Top shell of a 1 kg amphibious toy tank, 50,000 a year. Millimetres; x forward, y port, z up from the keel.
- Closes watertight on the hull rim (251 x 213) at z 50, 55 at the bow, 41 under the legs, where it runs at y ±76. A 1.2 wide seal runs 1.85 inside the edge.
- 2.9 screws: (94, 0), hull boss at z 12; (112, ±57), (38.5, ±78), (-66, ±87.5), (-112, ±20), bosses at z 45.
- Caps 8 mm hinge journals along x at y ±91, z 50; clears 20 mm worm wheels on them at x 43 to 49, which slide 0.8 forward, and 14 mm clutch flanges at x 41.2 to 43.
- Stows two arms sloping 12° outward: 57 mm wheels at (±72, ±46), reaching 12 below the hinge plane; legs 60 wide, 8 below; motor housings 24 x 19 at (0, ±36), 22 below.
- Top at z 71 carries a tank: 2.2 screws (-30/24, ±14), leads (-5.5, 0), pipe (34, 12).
- Also holds a 3.5 mast (-104, -75), an M6 switch (-114, -46), and lamps at (67, ±88.5) and (-84, ±87.5).
- Two glued egg-shaped domes, 41 x 23, widest at (52, ±92) and reaching from x 37 to 78, close the openings over the worm wheels and cover the front lamps. Glued hoops stand on 3 mm pegs at (-75, ±5). Posts hold down two limit switches at (-42, ±79), tops at z 53.5.

The shell must be light, watertight and full of hollows, so it is moulded in ABS with a 1.7 mm top, 2.5 mm sides and 1.2° of draft. Everything on top opens upward, and bosses and bearing ribs point down.

Each wheel gets a round well of about 33 mm radius, with a floor 13.2 mm below the hinge plane: 1.2 mm under the tyre. Between the wells lie a bed for the leg and a deeper pocket for the motor housing. Four pads in the beds stop the legs. A channel drains the wells through each bed, though a puddle about 7 mm deep stays at their low outer edge. The motor pockets have no drain: each can hold 8 ml of water until the tank is turned over.

Half bearings close over the hinge journals, so closing the deck also secures the arms. Along the rim, a tongue 0.9 mm wide and 0.8 mm high bites into the seal. The screws sit in sunk shafts with seats for plugs. The shaft at (94, 0) runs far down to meet its low boss.

CAD program (build123d, mm):

```python
"""Deck."""

import functools
import math
from build123d import *

WALL = 1.7
DRAFT = math.tan(math.radians(1.2))
CORE_DRAFT = math.tan(math.radians(0.6))  # ribs, bosses and bores
SMALL_SCREW = dict(d=2.2, head=4.2, high=1.8, pilot=1.75, clear=2.4, boss=4.4)
HULL_SCREW = dict(d=2.9, head=5.5, high=2.4, pilot=2.3, clear=3.2, boss=6.2)
SEAM, BOW_SEAM, NOTCH_SEAM = 50, 55, 41  # the joint of hull and deck rises at the bow and dips under the legs
RIM = 2.5  # wall at the joint
NOTCH_X, NOTCH_Y = 30.6, 76
PLAN = [(-125, -45, 25, 5, 1), (-112, -81, 30, 7, 5), (-84, -99.5, 35, 3, 9), (-NOTCH_X, -101.2, 2, 0, 9.2), (-NOTCH_X, -NOTCH_Y, 1, 0, 0),
        (NOTCH_X, -NOTCH_Y, 1, 0, 0), (NOTCH_X, -107, 5, 0, 6), (62, -104, 70, -2, 7), (112, -79, 45, -5, 6), (126, -48.5, 2.5, -3, 0), (110, -26, 3, -3, 0)]
SEAL_AT = 1.85
SEAL_GROOVE = 1.6
TONGUE_W = 0.9
TONGUE_H = 0.8
DECK_TOP = 71
WELL_Y, WELL_R, WELL_FLOOR, WELL_LIP = 47, 33, -13.2, 1.3
SCUPPER = (60, 65)  # under each beam, a channel between these y drains both wells through the leg's bed
RECESS_Y, RECESS_FLOOR = 29.2, -8.8  # bed of the leg
POCKET = (13, 51, 24.4, -22.8)  # bed of the wheel motor: half length, outer y, inner y, floor
BOSS_TOP = 45
DECK_SCREWS = [(94, 0, 12)] + [(x, side * y, BOSS_TOP) for x, y in ((112, 57), (38.5, 78), (-66, 87.5), (-112, 20)) for side in (-1, 1)]
PLUG_D, PLUG_H = 7.5, 4
MAST_AT = (-104, -75)
MAST_D = 3.5
MAST_BORE = 2
MAST_FOOT = 48
SWITCH_AT, SWITCH_PAD, BOOT_D = (-114, -46), 58, 10
TAIL_LAMP = (-84, 87.5, 55.3)  # x, y, height of its seat
HOOPS_X = -75
DOME_X = 52
DOME_S = 1
DOME_YAW = 8
DOME_R = 11.5
DOME_BACK = 15
DOME_FRONT = 26
DOME_SUNK = 0.4
HEAD_LAMP = (67, 88.5, 55.5)
GROMMET_SEAT = 5
PLAY = 0.2
GLAND = 0.72  # depth of the seat of an O-ring of 1 mm cord, at rest or round a slow shaft
GLUE = 0.1  # play in a glued seat
HINGE_Y, TILT = 91, 12
LEG_R = 8
AXLE_X = 72
GROOVE_W = 0.7
GROOVE_DEEP = 0.4
JOURNAL_D = 8
JOURNAL_PLAY = 0.3
HINGE_SEAL_R = JOURNAL_D / 2 + GLAND
WORM_MODULE = 0.9
WHEEL_Z = 20
WHEEL_FACE = 6
CROSS_X = 46
WHEEL_FOOT = CROSS_X - WHEEL_FACE / 2
FLANGE_FROM = 41.2
DOG_H = 0.8
STOP_X = 21
FOLDED_STOP_S = 45
CAM_AT = 40.5
LIMIT_FREE, LIMIT_REACH, LIMIT_OFF, LIMIT_PITCH, LIMIT_T = 4.5, 7.3, 1.5, 6.5, 5.8  # subminiature microswitch 12.8 x 6.5 x 5.8
LIMIT_Z = SEAM + 0.6
TANK_SCREWS = [(x, y) for x in (-30, 24) for y in (-14, 14)]
CHIMNEY_X = -5.5
RISER_AT = (34, 12)
INTAKE_BARB = 4.6
SIDES = (-1, 1)  # right, left
ALONG_X = Rot(0, 90, 0)
ARM = {-1: Pos(0, -HINGE_Y, SEAM) * Rot(TILT, 0, 0)}
ARM[1] = Rot(0, 0, 180) * ARM[-1]  # both arms are the same pieces


def mirrored(half):
    """A closed outline from its half at negative y."""
    return half + [(p[0], -p[1], *p[2:]) for p in half[::-1]]


def oblong(x0, x1, y0, y1, r=0):
    return [(x0, y0, r), (x1, y0, r), (x1, y1, r), (x0, y1, r)]


def outline(corners, inset=0, z=0):
    """A wire through corners (x, y, radius), anticlockwise, moved in by inset."""
    spots, runs = [Vector(c[0], c[1], z) for c in corners], []
    for k, here in enumerate(spots):
        come, go = (here - spots[k - 1]).normalized(), (spots[(k + 1) % len(spots)] - here).normalized()
        turn = math.atan2(come.cross(go).Z, come.dot(go))
        inward = Vector(0, 0, 1).cross(come + go).normalized()
        here = here + inward * (inset / math.cos(turn / 2))
        if r := corners[k][2]:
            r = max(r - math.copysign(1, turn) * inset, 0.3)
            reach, bulge = r * abs(math.tan(turn / 2)), math.copysign(r / math.cos(turn / 2) - r, turn)
            runs.append((here - come * reach, here + inward * bulge, here + go * reach))
        else:
            runs.append((here,))
    edges = []
    for run, after in zip(runs, runs[1:] + runs[:1]):
        edges += [Edge.make_three_point_arc(*run)] if len(run) == 3 else []
        edges.append(Edge.make_line(run[-1], after[0]))
    return Wire(edges)


def stack(corners, *levels):
    """A drafted prism: the outline lofted through levels (z, inset)."""
    return Solid.make_loft([outline(corners, inset, z) for z, inset in levels], ruled=True)


def prism(corners, z0, z1, inset=0):
    return Solid.extrude(Face(outline(corners, inset, z0)), (0, 0, z1 - z0))


def along_y(corners, half, inset=0):
    """An outline in x and z, drawn out to both sides."""
    return Plane.XZ.location * prism(corners, -half, half, inset)


def along_x(corners, x0, x1, inset=0):
    """An outline in y and z."""
    return Plane.YZ.location * prism(corners, x0, x1, inset)


def brick(x0, x1, y0, y1, z0, z1):
    return Pos(min(x0, x1), min(y0, y1), min(z0, z1)) * Solid.make_box(abs(x1 - x0), abs(y1 - y0), abs(z1 - z0))


def rod(d, z0, z1, x=0, y=0, d1=None):
    """A cylinder, or a cone from d at z0 to d1 at z1."""
    foot = Plane((x, y, z0), x_dir=(1, 0, 0), z_dir=(0, 0, z1 - z0))
    return Solid.make_cone(d / 2, d1 / 2, abs(z1 - z0), foot) if d1 else Solid.make_cylinder(d / 2, abs(z1 - z0), foot)


def post(d, tip, root, x=0, y=0):
    """A boss, or a cored hole, of d at its tip, which widens to its root."""
    return rod(d, tip, root, x, y, d + 2 * CORE_DRAFT * abs(root - tip))


def rib(x0, x1, y0, y1, tip, root, r=0):
    return stack(oblong(min(x0, x1), max(x0, x1), min(y0, y1), max(y0, y1), r), (tip, 0), (root, -CORE_DRAFT * abs(root - tip)))


def turned(*profile, arc=360):
    """A body of revolution about Z through (r, z) or (r, z, corner radius)."""
    return Solid.revolve(Plane.XZ.location * Face(outline([(*p, 0)[:3] for p in profile])), arc, Axis.Z)


def stroke(a, b, width, z0, z1):
    """A straight groove or bead from a to b."""
    run = Vector(*b) - Vector(*a)
    return Pos(*a) * Rot(0, 0, math.degrees(math.atan2(run.Y, run.X))) * brick(-width / 3, run.length + width / 3, -width / 2, width / 2, z0, z1)


def cut(*tools):
    add(list(tools), mode=Mode.SUBTRACT)


def plan(tuck=0):
    return mirrored([(x + dx * tuck, y + dy * tuck, r) for x, y, r, dx, dy in PLAN])


def under_seam(drop=0):
    """All that lies below the joint of hull and deck, lowered by drop."""
    side = [(-200, -60, 0), (200, -60, 0), (200, BOW_SEAM, 0), (104, BOW_SEAM, 0), (94, SEAM, 0), (-200, SEAM, 0)]
    dip = [(-NOTCH_Y - 1.5, NOTCH_SEAM, 0), (NOTCH_Y + 1.5, NOTCH_SEAM, 0), (NOTCH_Y + 9.5, SEAM + 2, 0), (-NOTCH_Y - 9.5, SEAM + 2, 0)]
    return along_y(side, 200, drop) - along_x(dip, -NOTCH_X - 5, NOTCH_X + 5, -drop)


def seal_band(width):
    """A ring in plan along the hull seal."""
    return prism(plan(), 30, 60, SEAL_AT - width / 2) - prism(plan(), 29, 61, SEAL_AT + width / 2)


def hinge_rods(r, reach=NOTCH_X + 12):
    return [Pos(0, side * HINGE_Y, SEAM) * ALONG_X * rod(2 * r, -reach, reach) for side in SIDES]


def limit_pins(side):
    y = side * (HINGE_Y - LIMIT_FREE - LIMIT_REACH)
    return [(-CAM_AT - LIMIT_OFF + k * LIMIT_PITCH / 2, y) for k in (-1, 1)]


def bearing_ribs(tip, root):
    """Half bearings of the hinges: one on each wall of the notch, one more beside the worm wheel."""
    return [rib(x0, x1, side * (HINGE_Y - 6.5), side * (HINGE_Y + 12), tip, root) for side in SIDES
            for x0, x1 in ((NOTCH_X + 1.8, NOTCH_X + 4), (-NOTCH_X - 1.8, -NOTCH_X - 4), (37.8, 39.2))]


SLOPE = math.tan(math.radians(TILT))
EAVES = SEAM + LEG_R / math.cos(math.radians(TILT))  # the deck over the hinge: it lies flush with the legs
FACETS = [(DECK_TOP, 0, 0, 0), (EAVES, 0, 0, SLOPE), (EAVES, 84, -0.07, SLOPE), (EAVES, -50, 0.09, SLOPE),
          (DECK_TOP, 66, -0.07, 0), (DECK_TOP, -88, 0.42, 0)]


def deck_z(x, y):
    return min(z + rise * (x - at) + crown * (HINGE_Y - abs(y)) for z, at, rise, crown in FACETS)


@functools.cache
def deck_body(wall=0):
    rim = wall * RIM / WALL
    with BuildPart() as body:
        add(stack(plan(), *[(z, rim + DRAFT * (z - SEAM)) for z in (NOTCH_SEAM - 3 - wall, DECK_TOP + 2)]))
        for z, at, rise, crown in FACETS:
            for side in SIDES if crown else (1,):
                up = Vector(-rise, side * crown, 1).normalized()
                split(bisect_by=Plane(Vector(at, side * HINGE_Y, z) - up * wall, z_dir=up), keep=Keep.BOTTOM)
        if not wall:
            tops = body.faces().filter_by(lambda f: f.normal_at().Z > 0.5)
            fillet([e for e in tops.edges() if sum(e in f.edges() for f in tops) == 1], 1.4)
        bevel = [(110 - 1.2 * wall, 61.5 - wall, 0), (118, 61.5 - wall, 0), (118, 76, 0), (93 - 1.2 * wall, 76 - wall, 0)]  # over the notch of the bow
        cut(along_x([(-26 - wall, 55, 0), (26 + wall, 55, 0), (36 + wall, 78, 0), (-36 - wall, 78, 0)], 90, 120) & along_y(bevel, 40))
    return body.part


def above(side, h):
    """All that lies above the height h of the folded arm."""
    return ARM[side] * brick(-130, 130, -30, 110, h, 70)


def deck_hollows(wall=0):
    """The four wells, their scuppers, and the beds of the legs and of their motors."""
    hollows = []
    for side in SIDES:
        flip = Rot(0, 0, 90 + 90 * side)
        for x in (-AXLE_X, AXLE_X):
            well = (rod(2 * (WELL_R + wall) - 1.4, 30, 76, x, side * WELL_Y, 2 * (WELL_R + wall) + 0.6) & above(side, WELL_FLOOR - wall)).solid()
            hollows.append(well.fillet(3 + wall, well.faces().sort_by(Axis.Z)[0].edges()))
        bed = stack(oblong(-NOTCH_X - 0.2, NOTCH_X + 0.2, -NOTCH_Y - 4 + 3 * wall, -RECESS_Y, 1), *[(z, -wall - DRAFT * (z - SEAM)) for z in (30, 76)])
        bed += stack(oblong(-AXLE_X + 20, AXLE_X - 20, -SCUPPER[1], -SCUPPER[0]), *[(z, -wall - DRAFT * (z - SEAM)) for z in (30, 76)])
        half, outer, inner, floor = POCKET
        pocket = stack(oblong(-half, half, -outer, -inner, 1), *[(z, -wall - DRAFT * (z - 36)) for z in (30, 76)])
        hollows.append(((flip * bed) & above(side, RECESS_FLOOR - wall)) + ((flip * pocket) & above(side, floor - wall)))
    return hollows


def dome_place(side):
    return ARM[side] * Pos(-side * DOME_X, DOME_S, LEG_R - DOME_SUNK) * Rot(0, 0, 90 + 90 * side - side * DOME_YAW)


def egg(inset=0):
    """Half of the plan of a front dome."""
    r = DOME_R - inset
    with BuildSketch() as half:
        with BuildLine():
            EllipticalCenterArc((0, 0), DOME_FRONT - 1.6 * inset, r, start_angle=0, arc_size=90)
            EllipticalCenterArc((0, 0), DOME_BACK - inset, r, start_angle=90, arc_size=90)
            Line((inset - DOME_BACK, 0), (DOME_FRONT - 1.6 * inset, 0))
        make_face()
    return half.face()


def plug_seat(x, y):
    return round(deck_z(x, y) - PLUG_H + 0.7, 1)


def screw_shaft(x, y, top):
    """The sunk hole of a deck screw, with the seat of its plug."""
    seat, floor = plug_seat(x, y), top + 2
    return Pos(x, y) * turned((0, floor), (2.9, floor), (2.9 + CORE_DRAFT * (seat - floor), seat), (PLUG_D / 2 - 0.18, seat), (PLUG_D / 2 - 0.11, seat + 7), (0, seat + 7))


x_lamp, y_lamp, z_lamp = TAIL_LAMP
with BuildPart() as fittings:
    add(deck_hollows(WALL))
    add(bearing_ribs(SEAM, DECK_TOP))
    add([rod(8.8, top - 1, DECK_TOP, x, y, 8.8 + 2.4 * CORE_DRAFT * (DECK_TOP - top) + 0.6) for x, y, top in DECK_SCREWS])
    add(post(6.4, MAST_FOOT - 1.5, DECK_TOP, *MAST_AT))
    add(post(BOOT_D + 3.8, SWITCH_PAD - 2.5, DECK_TOP, *SWITCH_AT))
    for side in SIDES:
        add([post(2.4, LIMIT_Z + LIMIT_T / 2 + 0.05, DECK_TOP, *at) for at in limit_pins(side)])  # keep the limit switch on its pins
        add(post(7.6, HEAD_LAMP[2], DECK_TOP, HEAD_LAMP[0], side * HEAD_LAMP[1]))
        add(post(10.4, z_lamp - 2.5, DECK_TOP, x_lamp, side * y_lamp))
    add(deck_body(WALL / 2) + prism(plan(), 5, NOTCH_SEAM, 6), mode=Mode.INTERSECT)
with BuildPart() as deck:
    add(deck_body() - under_seam())
    cut(deck_body(WALL))
    add(fittings.part)
    cut(*deck_hollows())
    add([ARM[side] * rod(6, RECESS_FLOOR - 0.5, -LEG_R, x, FOLDED_STOP_S, 5) for x in (-STOP_X, STOP_X) for side in SIDES])
    add(seal_band(TONGUE_W) & (under_seam() - under_seam(TONGUE_H)) - [brick(-40, 40, side * (HINGE_Y - HINGE_SEAL_R), side * (HINGE_Y + HINGE_SEAL_R), 45, 55) for side in SIDES])
    cut(*[seal_band(SEAL_GROOVE) & ring for ring in hinge_rods(HINGE_SEAL_R)])
    cut(*[rod(2 * (WELL_R + WELL_LIP), 55, 76, x, side * WELL_Y) - deck_body(GROOVE_DEEP) for x in (-AXLE_X, AXLE_X) for side in SIDES])  # a ledge round each well
    cut(*hinge_rods((JOURNAL_D + JOURNAL_PLAY) / 2))
    for x, y, top in DECK_SCREWS:
        cut(screw_shaft(x, y, top), rod(HULL_SCREW["clear"], top, top + 3, x, y), rod(HULL_SCREW["boss"] + PLAY, top - 2, top, x, y))
    for side in SIDES:
        cut(*[dome_place(side) * Solid.extrude(half, (0, 0, 2)) for half in (egg(-0.1), egg(-0.1).mirror(Plane.XZ))])
        cut(Pos(0, side * HINGE_Y, SEAM) * ALONG_X * rod(WORM_MODULE * (WHEEL_Z + 2) + 0.8, WHEEL_FOOT - 0.4, WHEEL_FOOT + WHEEL_FACE + DOG_H + 0.5) & above(side, 0))  # the worm wheel stands up into the dome, and slides there
        cut(brick(FLANGE_FROM - 0.4, WHEEL_FOOT, side * (HINGE_Y - 3), side * (HINGE_Y + 5.4), SEAM, DECK_TOP))  # the clutch's flange turns here, and reaches into the deck's wall
        cut(rod(5 + 2 * GLUE, 50, 63, HEAD_LAMP[0], side * HEAD_LAMP[1]))
        cut(rod(5.5, 50, z_lamp, x_lamp, side * y_lamp), rod(8.8, z_lamp, 62, x_lamp, side * y_lamp))
        cut(stroke((94, side * 70), (113, side * 75), GROOVE_W, 61, 70) - deck_body(GROOVE_DEEP))  # seam of the bow
    cut(rod(MAST_D - 0.09, MAST_FOOT, 65, *MAST_AT), rod(MAST_BORE, 44, 50, *MAST_AT))
    cut(rod(6.2, 50, 60, *SWITCH_AT), post(BOOT_D + 0.6, SWITCH_PAD, 68, *SWITCH_AT))  # the boot seals on this pad, which drains aft
    with Locations((0, 0, DECK_TOP)):
        with Locations(*TANK_SCREWS):
            Hole(SMALL_SCREW["clear"] / 2, 3)
        with Locations((CHIMNEY_X, 0)):
            Hole(GROMMET_SEAT / 2, 3)
        with Locations(RISER_AT):
            Hole(INTAKE_BARB / 2 + 0.3, 3)
        with Locations((HOOPS_X, -5), (HOOPS_X, 5)):
            Hole(1.55, 3)

result = deck.part
```
